This part seats a 1.2 kg microphone frame on an upright plastic pipe, 114.3 mm outside and 102.3 mm bore. The frame must lift off by hand but not slide or tip off. We need one a year, for indoor use.

Datum: pipe axis and rim, angles seen from above.
- Frame above: three 1/4 in bolts on a 66 mm circle at 30°, 150° and 270°.
- Three M3 screw heads, 5.5 mm across, at 9.8 mm radius above the part, must be reached by a key from below.
- A 3.5 mm lead screw comes down on the axis, through the part, to 10 mm below the rim.
- A robot bracket may replace the pipe. Its three M4 screws come up on a 46 mm circle at 90°, 210° and 330°.
- Two sockets face outward at 90°, inside the bore, 18 mm apart and centred 25 mm below the rim. Each is 10 mm wide, 15 mm tall and 11 mm deep, with two M2.5 screws 22 mm apart vertically. Their plugs come in through a window in the pipe's wall, 56 mm wide and 32 mm tall, centred on them.
- Forks 24 mm wide swing at 90°, 210° and 330°, outside 37.5 mm radius, down to 2 mm above the rim.

The part must rest on the rim, locate in the bore and carry sockets below, so one bent sheet does all three. I use 2.5 mm stainless, laser cut, with 2.5 mm inside bends.

The corners lie at the bolt angles, away from the forks. At each corner an 8 mm wide tip reaches 57 mm radius and lies across the rim. Beside it two 8 mm legs turn down 42 mm. Their outer corners are at √(48.5² + 14.5²) = 50.6 mm radius, 0.5 mm inside the bore, and 4 mm chamfers lead them in.

At 90° the edge turns down as a 32 mm wide bracket with its outer face at 37 mm. That leaves the 11 mm sockets inside the bore and the fork free above. A 26 mm centre hole gives the key its way to the M3 heads and lets the lead screw through. The M4 and M2.5 holes are tapped in the sheet.

The model, in CadQuery:

```python
"""Mount plate."""

import math
import cadquery as cq

PIPE_D, PIPE_WALL = 114.3, 6
BOLT_HOLE = 6.8
ARM_ANGLES = (330, 210, 90)
BOLT_ANGLES = (30, 150, 270)
BOLT_R = 33
STEEL_T, BEND_R, MOUNT_SIDE_R, LEG_W = 2.5, 2.5, 32, 29
MOUNT_TIP_R, MOUNT_TIP_W, MOUNT_CORNER = 57, 8, 2  # a tip between the legs lies across the rim and keeps the forks off it
LEG_DEPTH, LEG_PLAY, LEG_LEAD_IN, LEG_RELIEF = 42, 0.5, 4, 1.5
LEG_GAP = MOUNT_TIP_W + 2 * STEEL_T
LEG_BEND_R = round(math.sqrt((PIPE_D / 2 - PIPE_WALL - LEG_PLAY) ** 2 - (LEG_W / 2) ** 2) - STEEL_T - BEND_R, 1)
MOUNT_HOLE = 26  # lets a key reach the hub screws
HOST_SCREW_R, HOST_SCREW_D = 23, 4  # three threads that fix and clock the plate on a host's bracket
BRACKET_ANGLE, BRACKET_W, BRACKET_DEPTH = 90, 32, LEG_DEPTH  # the plate's rear edge turns down and carries the sockets
SOCKET_SPACING = 18
SOCKET_DROP = 25
SOCKET_SCREWS = 22


def polar(part, r, angle):
    return part.translate((r, 0, 0)).rotate((0, 0, 0), (0, 0, 1), angle)


def mount_flat():
    """The part of the plate that stays flat."""
    outward = (False, True, False)
    sides = cq.Workplane("XY").polygon(3, 4 * MOUNT_SIDE_R).extrude(STEEL_T)
    ends = cq.Workplane("XY").polygon(3, 4 * LEG_BEND_R).extrude(STEEL_T)
    strip = cq.Workplane("XY").box(LEG_BEND_R, LEG_W, STEEL_T, centered=outward)
    relief = cq.Workplane("XY").box(LEG_W, LEG_GAP, STEEL_T, centered=outward)
    tip = (
        cq.Workplane("XY")
        .box(MOUNT_TIP_R, MOUNT_TIP_W, STEEL_T, centered=outward)
        .edges("|Z and >X")
        .fillet(MOUNT_CORNER)
    )
    flat = polar(sides, 0, BOLT_ANGLES[0]).intersect(polar(ends, 0, ARM_ANGLES[0]))
    for angle in BOLT_ANGLES:
        flat = (
            flat.union(polar(strip, 0, angle))
            .cut(polar(relief, LEG_BEND_R - LEG_RELIEF, angle))
            .union(polar(tip, 0, angle))
        )
    return flat


def turned_down(width, depth, corner, gap=0):
    """A flap of the mount plate that begins at x = 0 and bends down; a gap parts it in two."""
    outside = BEND_R + STEEL_T
    diagonal = math.sqrt(0.5)
    flap = (
        cq.Workplane("XZ")
        .moveTo(0, 0)
        .lineTo(0, STEEL_T)
        .threePointArc((outside * diagonal, outside * diagonal - BEND_R), (outside, -BEND_R))
        .lineTo(outside, -depth)
        .lineTo(BEND_R, -depth)
        .lineTo(BEND_R, -BEND_R)
        .threePointArc((BEND_R * diagonal, BEND_R * diagonal - BEND_R), (0, 0))
        .close()
        .extrude(width / 2, both=True)
        .edges("|X")
        .edges("<Z")
        .chamfer(corner)
    )
    if gap:
        flap = flap.cut(cq.Workplane("XY").box(4 * outside, gap, 4 * depth))
    return flap


legs, bracket = turned_down(LEG_W, LEG_DEPTH, LEG_LEAD_IN, LEG_GAP), turned_down(BRACKET_W, BRACKET_DEPTH, MOUNT_CORNER)
plate = (
    mount_flat()
    .faces(">Z")
    .workplane(origin=(0, 0, 0))
    .hole(MOUNT_HOLE)
    .polarArray(BOLT_R, BOLT_ANGLES[0], 360, 3)
    .hole(BOLT_HOLE)
    .polarArray(HOST_SCREW_R, ARM_ANGLES[0], 360, 3)
    .hole(HOST_SCREW_D)
)
for angle in BOLT_ANGLES:
    plate = plate.union(polar(legs, LEG_BEND_R, angle))
plate = plate.union(polar(bracket, MOUNT_SIDE_R, BRACKET_ANGLE))

# the screws of the motor's socket and the signal's, from the bracket's outer face
socket_screws = (
    cq.Workplane("XZ", origin=(0, MOUNT_SIDE_R + BEND_R + STEEL_T, -SOCKET_DROP))
    .rarray(SOCKET_SPACING, SOCKET_SCREWS, 2, 2)
    .circle(2.5 / 2)
    .extrude(STEEL_T)
)
result = plate.cut(socket_screws)
```
